- One of two identical jaws, one turned over, that press soft sleeves onto wire in a hand tool. 20,000 a year.
- Datum: midway between the two jaw bolts; x runs to the handles, and the jaws meet on y = 0.
- Jaw bolt: 11.96 mm shank at (0, 24), between plates 12.2 mm apart; 26.8 kN.
- Handle bolt: 8.96 mm shank at (98, 29), in a fork 8.4 mm wide whose cheeks sweep 14.2 mm round it. The jaw may reach 11 mm past the bolt; 9.0 kN.
- Loose roller, 8 × 12 mm, at (0, 0), half in each jaw.
- Finished sleeves: 6 mm at x = -27, 8.5 at -38, 10 at -49.5, with 17.8 kN on any one; 4.8 at -58.8.
- Under load the jaws part there by about 0.4, 0.7, 1.0 and 0.7 mm.
- Each jaw opens 7 degrees, then meets the other behind the roller.
- Used outdoors, greased.

The jaw is a beam: sleeve and handle push its ends one way and the bolt holds its middle, so the roller side is in tension. I drop forge it in 42CrMo4 and harden it to 48 HRC, for the bending and for groove wear.

Forging gives a 10 mm body with 5 degrees of draft from the middle plane. Ground pads make it 12 mm between the plates, and 14 mm of steel remains between bolt bore and roller seat. The tail is milled to 8 mm for the fork, flat from 16 mm ahead of its bolt so that the cheeks clear.

The die band is 7 mm thick, which puts 17,800 / (7 × 10) = 254 MPa on the largest sleeve. Each groove is shallower than half round by half the parting under load, so the sleeve finishes round. The 4.8 mm groove is the exception: it would reach x = -61.2, but the nose ends at -60.5, so it is open in front by about 4 mm under load and that sleeve can bulge there. That misses the brief: the nose must be forged 3 mm longer, to x = -63.5, which puts 2.3 mm of wall in front of the groove. The face falls back between the dies and the heel, and the heel is sloped to lie flat on its twin at 7 degrees. One side has a sunk name panel.

The part in FreeCAD (millimetres):

```python
"""Jaw."""

import FreeCAD as App
import Part
from FreeCAD import Vector
from math import asin, atan2, cos, dist, radians, sin, tan

PIVOT = (0, 24)
TAIL = (98, 29)
JAW_SWING = 7  # until the heels meet
PIVOT_D, TOGGLE_D = 12, 9
THROUGH = 70  # reach of cuts that run out of a piece
JAW_T = 10  # as forged
FORGE_DRAFT, FORGE_EDGE = 5, 1.5
JAW_OUTLINE = [(-58.5, 0.5, 2), (11, 0.5, 2), (18, 1.4, -4), (*TAIL, 9.5), (84.5, 43.5, -7), (71, 39.5, 5),
               (56, 43, 5), (46.5, 47.5, -4), (-1, -19, 66), (-12.5, -4.5, 48)]
PAD_T, PAD_AT, PAD_W, PAD_L, PAD_R, PAD_FLANK = 12, (0, 18.5), 26, 35, 7, 60  # ground pads under the straps, where the jaw bends most
EYE_T, EYE_FROM, EYE_RAMP = 8, 82, 8  # the tail is milled to fit the fork
JAW_GAP = 0.05  # all but shuts at dead centre
GROOVES = [(-58.8, 4.8, 0.7), (-49.5, 10, 1), (-38, 8.5, 0.7), (-27, 6, 0.4)]
DIE_T = 7
DIE_END, DIE_W, DIE_FLANK = -21, 8, 55
PANEL_AT, PANEL_L, PANEL_W, PANEL_DEPTH, PANEL_FLANK = (49.5, 27), 40, 10, 1, 35
SEAT_D = 8.05
RELIEF_FROM, HEEL_FROM, HEEL_END = -15, 6, 14.5  # the closing face falls back between the dies and the heel


def tangents(rows):
    """Both ends of the common tangent from each arc to the next."""
    for (x0, y0, r0), (x1, y1, r1) in zip(rows, rows[1:] + rows[:1]):
        a = atan2(y1 - y0, x1 - x0) + asin((r0 - r1) / dist((x0, y0), (x1, y1)))
        yield [(x + r * sin(a), y - r * cos(a)) for x, y, r in ((x0, y0, r0), (x1, y1, r1))]


def outline(rows, z):
    """The wire of a chain of arcs and their common tangents."""
    lines = list(tangents(rows))
    edges = []
    for line, following, (x, y, r) in zip(lines, lines[1:] + lines[:1], rows[1:] + rows[:1]):
        start, end = line[1], following[0]
        a = atan2(end[1] - start[1], end[0] - start[0])
        middle = Vector(x + r * sin(a), y - r * cos(a), z)
        edges.append(Part.LineSegment(Vector(*line[0], z), Vector(*start, z)).toShape())
        edges.append(Part.Arc(Vector(*start, z), middle, Vector(*end, z)).toShape())
    return Part.Wire(edges)


def drafted(rows, z, height, angle):
    """A solid on an outline at z that narrows by the angle, or widens if it is negative."""
    inset = abs(height) * tan(radians(angle))
    end = [(x, y, r - inset) for x, y, r in rows]
    return Part.makeLoft([outline(rows, z), outline(end, z + height)], True, True)


def rounded_rect(at, length, width, radius):
    """The corner arcs of a centred rectangle."""
    x, y = at
    dx, dy = length / 2 - radius, width / 2 - radius
    return [(x - dx, y - dy, radius), (x + dx, y - dy, radius), (x + dx, y + dy, radius), (x - dx, y + dy, radius)]


def slab(rows, thickness, angle, edge):
    """A plate that is drafted both ways from its middle plane, with rounded edges."""
    plate = drafted(rows, 0, thickness / 2, angle)
    top = max(plate.Faces, key=lambda face: face.CenterOfMass.z)
    plate = plate.makeFillet(edge, top.Edges)
    return plate.fuse(plate.mirror(Vector(0, 0, 0), Vector(0, 0, 1)))


def jaw_blank(pad_thickness):
    jaw = slab(JAW_OUTLINE, JAW_T, FORGE_DRAFT, FORGE_EDGE)
    pad_face = rounded_rect(PAD_AT, PAD_W, PAD_L, PAD_R)
    band_face = rounded_rect((DIE_END - THROUGH / 2, 0), THROUGH, 2 * DIE_W, DIE_W / 2)
    for side in (1, -1):
        # Pad round the pivot and the roller seat
        pad = drafted(pad_face, side * JAW_T / 2, side * (pad_thickness - JAW_T) / 2, PAD_FLANK)
        # Thin band along the grooves
        band = drafted(band_face, side * DIE_T / 2, side * JAW_T / 4, -DIE_FLANK)
        jaw = jaw.fuse(pad).cut(band)
    # Name panel, on one face
    x, y = PANEL_AT
    reach = (PANEL_L - PANEL_W) / 2
    panel_face = [(x - reach, y, PANEL_W / 2), (x + reach, y, PANEL_W / 2)]
    panel = drafted(panel_face, PANEL_DEPTH - JAW_T / 2, -JAW_T / 4, -PANEL_FLANK)
    return jaw.cut(panel).removeSplitter()


def heel_y(x):
    """The heel lies on the parting line when the jaw is wide open."""
    return PIVOT[1] * (1 - 1 / cos(radians(JAW_SWING))) + x * tan(radians(JAW_SWING))


def polygon_face(points):
    return Part.Face(Part.makePolygon(points + points[:1]))


# Heel, relief and closing face
closing = polygon_face([
    Vector(x, y, -JAW_T)
    for x, y in [(-THROUGH, -THROUGH), (HEEL_END, -THROUGH), (HEEL_END, heel_y(HEEL_END)), (HEEL_FROM, heel_y(HEEL_FROM)),
                 (RELIEF_FROM, heel_y(HEEL_FROM)), (DIE_END, JAW_GAP), (-THROUGH, JAW_GAP)]
]).extrude(Vector(0, 0, 2 * JAW_T))

# Grooves, roller seat and bores
bores = [
    Part.makeCylinder(d / 2, 2 * JAW_T, Vector(*at, -JAW_T))
    for at, d in [*(((x, -fin / 2), d) for x, d, fin in GROOVES), ((0, 0), SEAT_D), (PIVOT, PIVOT_D), (TAIL, TOGGLE_D)]
]

# Flats of the tail's eye
flat = polygon_face([
    Vector(x, 0, z)
    for x, z in [(EYE_FROM - 2 * EYE_RAMP, JAW_T - EYE_T / 2), (EYE_FROM, EYE_T / 2), (EYE_FROM + THROUGH, EYE_T / 2),
                 (EYE_FROM + THROUGH, JAW_T - EYE_T / 2)]
]).extrude(Vector(0, THROUGH, 0))

result = jaw_blank(PAD_T).cut(closing).cut(bores).cut(flat).cut(flat.mirror(Vector(0, 0, 0), Vector(0, 0, 1)))
result = result.removeSplitter()
Part.show(result)
```
